A running humanoid's legs roll sideways about two fore-aft axes. Drives carry the rear ends of these axes; this part carries the front ends and ties them to the pelvis deck. Datum: midway between the axes, x sideways, z up.

- Axes at x ±68, z 0. Each ends in a 6005 ball bearing (25 × 47 × 12) whose rear face lies 79 mm ahead of the datum. Moving cradles turn just behind that plane.
- The deck's front edge lies in the same plane, from z 80 to 92. It has M5 threads at x ±32, ±52 and ±72, and blind 6 mm holes for locating pins at x ±62, all at z 86.
- The bearings must line up with the rear drives each time the part is refitted.
- Load on each bearing: 780 N from a running step, plus 300 N m of hip torque over a 174 mm span, so 2.5 kN upward at worst.
- Outdoors, in rain and dust. 50 a year.

Two bearings have to stay in line with drives 174 mm behind them, so both seats belong in one stiff piece, bored in one set-up. I mill it from 14 mm of 7075-T6.

Each seat is 46.98 mm, a light press, and 12 deep from the back. A 2 mm lip with a 43 mm hole stops the ring in front. The rounded ends are centred 6 mm below the axes, which leaves 17.5 mm of metal under each seat.

Above the seats a pocket from the back leaves a 3 mm web inside a full-depth frame. The frame's side is about 5.7 mm wide; if it took 2.5 kN alone, it would see 2,500 / (5.7 × 14) = 31 MPa. The band along the top stays solid against the deck. Its six screw heads are sunk 6 mm, and two holes reamed to 5.98 mm grip the locating pins.

The middle opening takes out weight. The shallow grooves on the front and the two small holes carry no load.

The part in CadQuery (millimetres):

```python
"""Pelvis front plate."""

import math
import cadquery as cq

HIP_X = 68  # roll and yaw axes from the middle
LEAD_IN = 0.5
CLEARANCE = {2: 2.4, 2.5: 2.9, 3: 3.4, 4: 4.5, 5: 5.5, 6: 6.6, 8: 9}
HEAD = {2: 3.8, 2.5: 4.5, 3: 5.5, 4: 7, 5: 8.5, 6: 10, 8: 13}


def behind(y):
    """Front view at y: sketch in (x, z), extrude toward the front."""
    return cq.Workplane("XZ", origin=(0, y, 0))


def belt(plane, circles):
    """The outline that a belt takes anticlockwise round circles (u, v, r); a negative r is a hollow."""
    normals = []
    for (u, v, r), (u2, v2, r2) in zip(circles, circles[1:] + circles[:1]):
        normals.append(math.atan2(v2 - v, u2 - u) - math.acos((r - r2) / math.hypot(u2 - u, v2 - v)))
    corners = []
    for (u, v, r), first, last in zip(circles, normals[-1:] + normals[:-1], normals):
        sweep = (last - first) % math.tau if r > 0 else -((first - last) % math.tau)
        turns = (first, first + sweep / 2, last)
        corners.append([(u + r * math.cos(t), v + r * math.sin(t)) for t in turns])
    path = plane.moveTo(*corners[-1][-1])
    for start, crown, end in corners:
        path = path.lineTo(*start).threePointArc(crown, end)
    return path.close()


DECK_Z = (80, 92)
FRONT_PLATE_Y = (-93, -79)
ROLL_BEARING, ROLL_BORE = (25, 47, 12), 46.98  # 6005 in an N7 seat
DECK_MID = sum(DECK_Z) / 2
DECK_SCREW_X = (-72, -52, -32, 32, 52, 72)
FRAME_DOWEL = (6, 16)
DOWEL_PRESS = 0.02  # the plate's hole is reamed so much under size, so that it grips an m6 pin at every tolerance


def dowel_pass(dowel):
    return round(dowel[0] - DOWEL_PRESS, 2)


front, back = FRONT_PLATE_Y
plate = (
    belt(behind(back), [(-HIP_X, -6, 35), (0, -190, -154), (HIP_X, -6, 35), (78, DECK_Z[1] - 8, 8), (-78, DECK_Z[1] - 8, 8)])
    .extrude(back - front)
    .faces("<Y")
    .edges()
    .chamfer(1.5)
)

# roll bearing seats, from the back: local x is z, local y is x
hips = [(0, -HIP_X), (0, HIP_X)]
plate = (
    plate.copyWorkplane(cq.Workplane("ZX", origin=(0, back, 0)))
    .pushPoints(hips)
    .cskHole(ROLL_BORE, ROLL_BORE + 2 * LEAD_IN, 90, depth=ROLL_BEARING[2])
    .copyWorkplane(cq.Workplane("ZX", origin=(0, back, 0)))
    .pushPoints(hips)
    .hole(ROLL_BEARING[1] - 4)
)

opening = behind(back).center(0, 1).rect(56, 46).extrude(back - front).edges("|Y").fillet(20)
channel = behind(front + 1).rect(2 * HIP_X, 7).extrude(1)  # channel between the three openings
pocket = (  # pocket in the back
    behind(back)
    .polyline([(-90, 30), (90, 30), (82, 76), (-82, 76)])
    .close()
    .extrude(back - front - 3)
    .edges("|Y")
    .fillet(8)
)
recesses = behind(front + 1).pushPoints([(-37, -29.5), (37, -29.5)]).rect(22, 7).extrude(1).edges("|Y").fillet(3.4)
plate = plate.cut(opening).cut(channel).cut(pocket).cut(recesses)

d = dowel_pass(FRAME_DOWEL)
plate = (
    plate.copyWorkplane(behind(front))
    .pushPoints([(-30, 42), (30, 42)])
    .hole(7)
    .copyWorkplane(behind(front))
    .pushPoints([(x, DECK_MID) for x in DECK_SCREW_X])
    .cboreHole(CLEARANCE[5], HEAD[5] + 1, 6)
    .copyWorkplane(behind(front))
    .pushPoints([(x, DECK_MID) for x in (-62, 62)])  # align the roll bearings
    .cskHole(d, d + 2 * 0.3, 90)
)

result = plate
```
